This is the front and housing of a NEMA 5-15R outlet, of which a rack power unit has eight, so 160,000 a year. It enters a 26 x 22.8 mm cut-out in 1.2 mm sheet from the front, with 36 mm between neighbours. From the cut-out's centre, u along its width, blades of 6.35 x 1.5 mm enter at u = −5.5, v = ±6.35, and an earth pin of 4.75 mm at u = 6.4. Behind each sits a sprung contact put in from the rear, 9.0 x 7.1 mm for the blades and 6.8 x 7.6 for earth, about 20 long. Its rear tab, 6.3 wide with a 3.9 neck, lies 3.9 to the left of the pin's axis. A welded rear plate sends two snap arms, 10.4 wide, forward along the sides at u = ±12.9. Plugs pull with up to 67 N and tug sideways with 30 N.

Live contacts call for an insulator that resists flame and knocks, so I mould it in V0 polycarbonate. Everything opens to the front or rear, with 0.5° of draft inside, and the tool needs no slides.

A flange 27 mm square and 3 mm thick bears on the sheet and takes the push of a plug. Behind it, a shell 22.4 mm square and 20.8 mm deep holds a pocket for each contact. Two more pockets beside the earth contact and one between the blade contacts remove thick lumps, which leaves walls of about 1 to 1.4 mm at the rim.

Pulling is the harder load. Beside each tab's neck stand two ledges 4.2 mm apart, and the tab's shoulders catch on them, so the pull reaches the housing and not the wires.

Four ribs at v = ±8 fill the cut-out's width to 0.1 mm a side. They pass either side of the snap arms and stop a sideways tug from sliding the arms off. Their ends are chamfered to lead in.

The part in FreeCAD (millimetres):

```python
"""Outlet body. The flange bears on the panel at z = 0. Each contact has a pocket of its own, with two ledges that hold it down and guide its leaves."""

import math

import FreeCAD as App
import Part
from FreeCAD import Vector

OUTLET_CUT = (26, 22.8)
FACE, FACE_T = 27, 3
BLADE_U, BLADE_V, EARTH_U, EARTH_HOLE = -5.5, 6.35, 6.4, 5.3
LINE_SLOT, NEUTRAL_SLOT = (7, 2.2), (8.4, 2.2)
SHELL = 22.4
SHELL_D = 20.8
DRAFT = 0.5
RIB, RIB_V, RIB_D, RIB_LEAD = (OUTLET_CUT[0] - 0.2, 1.2), 8, 6, 1.4  # ribs fill the cut-out, so that a side push can't slide a barb off
BLADE_POCKET, EARTH_POCKET, CORNER_POCKET, MIDDLE_POCKET = (9.5, 7.4), (8.9, 9.8), (8.9, 3.8), (9.5, 2.9)
BLADE_POCKET_U, POCKET_U, CORNER_V, POCKET_R, POCKET_TOP = -5.15, 5.45, 8, 0.5, 0.8
LEDGE_X, LEDGE_GAP, LEDGES = -2.8, 4.2, {"line": (2, 2), "neutral": (2, 2), "earth": (3, 1.2)}  # ledges on the shoulders of each tab
CONTACT_AT = {"line": (BLADE_U, BLADE_V), "neutral": (BLADE_U, -BLADE_V), "earth": (EARTH_U, 0)}

ORIGIN, X_AXIS, Z_AXIS = Vector(0, 0, 0), Vector(1, 0, 0), Vector(0, 0, 1)


def wedge(length, width, height, inset_x, inset_y):
    """Block on z = 0, centred, whose sides lean in by the insets at the top."""
    x, y = length / 2, width / 2
    block = Part.makeWedge(-x, 0, -y, -y + inset_y, -x + inset_x, x, height, y, y - inset_y, x - inset_x)
    return block.rotated(ORIGIN, X_AXIS, 90)


def rounded_block(length, width, height, radius, draft):
    """Drafted block on z = 0, centred, with conical corners."""
    inset = height * math.tan(math.radians(draft))
    x, y = length / 2 - radius, width / 2 - radius
    parts = [wedge(2 * x, width, height, 0, inset)]
    for cx, cy, angle in ((x, y, 0), (-x, y, 90), (-x, -y, 180), (x, -y, 270)):
        centre = Vector(cx, cy, 0)
        corner = Part.makeCone(radius, radius - inset, height, centre, Z_AXIS, 90)
        parts.append(corner.rotated(centre, Z_AXIS, angle))
    return wedge(length, 2 * y, height, inset, 0).multiFuse(parts).removeSplitter().Solids[0]


def rectangle(length, width, centre):
    x, y = length / 2, width / 2
    corners = [centre + Vector(*p) for p in ((-x, -y, 0), (x, -y, 0), (x, y, 0), (-x, y, 0))]
    return Part.makePolygon(corners + corners[:1])


flange = rounded_block(FACE, FACE, FACE_T, 1.5, 2)
flange = flange.makeFillet(1, [e for e in flange.Edges if e.BoundBox.ZMin > FACE_T - 0.01])

rib_inset = RIB_D * math.tan(math.radians(DRAFT))
rib = wedge(*RIB, RIB_D, rib_inset, rib_inset).rotated(ORIGIN, X_AXIS, 180)
rib_ends = [e for e in rib.Edges if e.CenterOfMass.z < -RIB_D + 0.01 and abs(e.CenterOfMass.x) > 1]
rib = rib.makeChamfer(RIB_LEAD, rib_ends)
ribs = [rib.translated(Vector(0, v, 0)) for v in (-RIB_V, RIB_V)]

shell = rounded_block(SHELL, SHELL, SHELL_D, 1, DRAFT).rotated(ORIGIN, X_AXIS, 180)

pockets = []
for size, u, v in (
    (MIDDLE_POCKET, BLADE_POCKET_U, 0),
    (BLADE_POCKET, BLADE_POCKET_U, -BLADE_V),
    (BLADE_POCKET, BLADE_POCKET_U, BLADE_V),
    (EARTH_POCKET, POCKET_U, 0),
    (CORNER_POCKET, POCKET_U, -CORNER_V),
    (CORNER_POCKET, POCKET_U, CORNER_V),
):
    pocket = rounded_block(*size, SHELL_D + POCKET_TOP, POCKET_R, DRAFT)
    pockets.append(pocket.translated(Vector(u, v, -SHELL_D)))

body = flange.multiFuse(ribs + [shell]).removeSplitter()
for pocket in pockets:
    body = body.cut(pocket)

ledge_h = SHELL_D + POCKET_TOP + 0.5
ledge_growth = 2 * ledge_h * math.tan(math.radians(DRAFT))
for pole, (u, v) in CONTACT_AT.items():
    length, width = LEDGES[pole]
    for side in (-1, 1):
        foot = Vector(u + LEDGE_X - length / 2, v + side * (LEDGE_GAP + width) / 2, -SHELL_D)
        ledge = Part.makeLoft(
            [
                rectangle(length, width, foot),
                rectangle(length + ledge_growth, width + ledge_growth, foot + Vector(0, 0, ledge_h)),
            ],
            True,
            True,
        )
        body = body.fuse(ledge)
body = body.removeSplitter()

for v, size in ((BLADE_V, LINE_SLOT), (-BLADE_V, NEUTRAL_SLOT)):
    body = body.cut(Part.makeBox(*size, FACE_T, Vector(BLADE_U - size[0] / 2, v - size[1] / 2, 0)))

earth_r = EARTH_HOLE / 2
earth_top, earth_bottom = Vector(EARTH_U, earth_r, 0), Vector(EARTH_U, -earth_r, 0)
earth_arc = Part.Arc(earth_top, Vector(EARTH_U - earth_r, 0, 0), earth_bottom).toShape()
earth_flats = Part.makePolygon(
    [earth_bottom, Vector(EARTH_U + earth_r, -earth_r, 0), Vector(EARTH_U + earth_r, earth_r, 0), earth_top]
)
earth_hole = Part.Face(Part.Wire([earth_arc] + earth_flats.Edges)).extrude(Vector(0, 0, FACE_T))

result = body.cut(earth_hole).removeSplitter()
Part.show(result)
```
